Needed: 100,000 gears a year to turn the lead screw of a micro servo at a third of its motor's speed, running open and dry. Measured forward from a 1.0 mm shoulder on the screw, the gear's seat is a 0.75 mm knurl 1.55 mm long; the housing's bearing boss, 2.2 mm across, starts 0.3 mm behind the shoulder. The pinion has 10 teeth of module 0.2, 20 degrees, profile shift +0.2 and 2.48 mm tip diameter, reaches from 1.45 mm in front of the shoulder to 0.75 mm behind it, and lies at 4.0 mm centres that vary from 3.97 to 4.12 mm. The gear carries 0.27 N mm at up to 19,200 rpm, and at assembly it slides into mesh rear face first while turning.

A third of the pinion's speed means 30 teeth, with a shift of −0.2 to keep the 4.0 mm centres. The centres can open by 0.12 mm, a lot for module 0.2, so I make the teeth long: an addendum of 1.2 modules, which gives a 6.4 mm tip circle. The gear's teeth are thinned by 0.04 mm for backlash, so that the pair still turns at 3.97 mm.

PA6, injection moulded, is strong enough and runs dry. Teeth, hub and bore lie in one mould half to run true.

The toothed disc is 0.9 mm thick, and a 2 mm hub adds 0.3 mm behind it. The hub lengthens the grip to almost 1.2 mm, stops on the shoulder and keeps the teeth away from the housing. The bore is 0.69 ±0.03 mm, so even the widest has 0.03 mm of interference on the knurl. The narrowest has 0.09 mm, which could split dry nylon, so the gears are conditioned in moist air before they are pressed on. The rear edges of the teeth are bevelled 0.15 mm deep at the tips, to find the pinion's gaps at assembly.

The part in CadQuery (millimetres):

```python
"""Gear, from its front face at z = 0 rearward along +Z; the hub's end, at z = 1.2, meets the screw's shoulder."""

from math import acos, asin, copysign, cos, pi, radians, sin, sqrt, tan
import cadquery as cq

LEAD_IN = 0.1
MODULE, PRESSURE_ANGLE, SHIFT = 0.2, 20, 0.2
GEAR_TEETH = 30
GEAR_ADDENDUM, GEAR_DEDENDUM, GEAR_BACKLASH = 1.2, 1.25, 0.04
TOOTH_LEAD_IN = 0.15  # on the gear's rear face
GEAR_T = 0.9
GEAR_HUB_D = 2
GEAR_HUB_L = 0.3
GEAR_BORE = 0.69


def turned(outline):
    """A body of revolution from the corners of its half section."""
    return cq.Workplane("XZ").polyline(outline).close().revolve(360, (0, 0, 0), (0, 1, 0))


def bore(d, mouth, end, lead_in=LEAD_IN):
    """A hole along Z with a lead-in at its mouth."""
    r = d / 2
    return turned([(0, mouth), (r + lead_in, mouth), (r, mouth + copysign(lead_in, end - mouth)), (r, end), (0, end)])


def polar(r, angle):
    return r * cos(angle), r * sin(angle)


def gear_outline(teeth, shift, addendum, dedendum, backlash):
    """Involute teeth, one of them on +X; radial flanks below the base circle, filleted into the root."""
    pitch_r, alpha = MODULE * teeth / 2, radians(PRESSURE_ANGLE)
    base_r, tip_r, root_r = pitch_r * cos(alpha), pitch_r + MODULE * (addendum + shift), pitch_r - MODULE * (dedendum - shift)
    half = (MODULE * (pi / 2 + 2 * shift * tan(alpha)) - backlash) / (2 * pitch_r) + tan(alpha) - alpha

    def flank(r, side, turn):
        roll = acos(min(base_r / r, 1))
        return polar(r, turn + side * (half - tan(roll) + roll))

    radii = [base_r + (tip_r - base_r) * (k / 4) ** 1.5 for k in range(5)]
    fillet_r = 0.25 * MODULE
    foot_r = sqrt((root_r + fillet_r) ** 2 - fillet_r**2)  # where the fillet meets the radial flank
    foot = half + asin(fillet_r / (root_r + fillet_r))  # where it meets the root circle
    step = 2 * pi / teeth

    outline = cq.Workplane("XY").moveTo(*polar(foot_r, -half))
    for k in range(teeth):
        turn = k * step
        outline = (
            outline.lineTo(*flank(base_r, -1, turn))
            .spline([flank(r, -1, turn) for r in radii[1:]], includeCurrent=True)
            .threePointArc(polar(tip_r, turn), flank(tip_r, 1, turn))
            .spline([flank(r, 1, turn) for r in radii[-2::-1]], includeCurrent=True)
            .lineTo(*polar(foot_r, turn + half))
            .tangentArcPoint(polar(root_r, turn + foot), relative=False)
            .threePointArc(polar(root_r, turn + step / 2), polar(root_r, turn + step - foot))
            .tangentArcPoint(polar(foot_r, turn + step - half), relative=False)
        )
    return outline.close()


tip_r = MODULE * (GEAR_TEETH / 2 + GEAR_ADDENDUM - SHIFT)
gear = gear_outline(GEAR_TEETH, -SHIFT, GEAR_ADDENDUM, GEAR_DEDENDUM, GEAR_BACKLASH).extrude(GEAR_T)
gear = gear.cut(turned([(tip_r - 2 * TOOTH_LEAD_IN, GEAR_T), (tip_r + 2 * TOOTH_LEAD_IN, GEAR_T), (tip_r + 2 * TOOTH_LEAD_IN, GEAR_T - 2 * TOOTH_LEAD_IN)]))
hub = cq.Workplane("XY", origin=(0, 0, GEAR_T)).circle(GEAR_HUB_D / 2).extrude(GEAR_HUB_L)
gear = gear.union(hub.faces(">Z").edges().chamfer(LEAD_IN))
gear = gear.cut(bore(GEAR_BORE, GEAR_T + GEAR_HUB_L, 0, LEAD_IN / 2))

result = gear
```
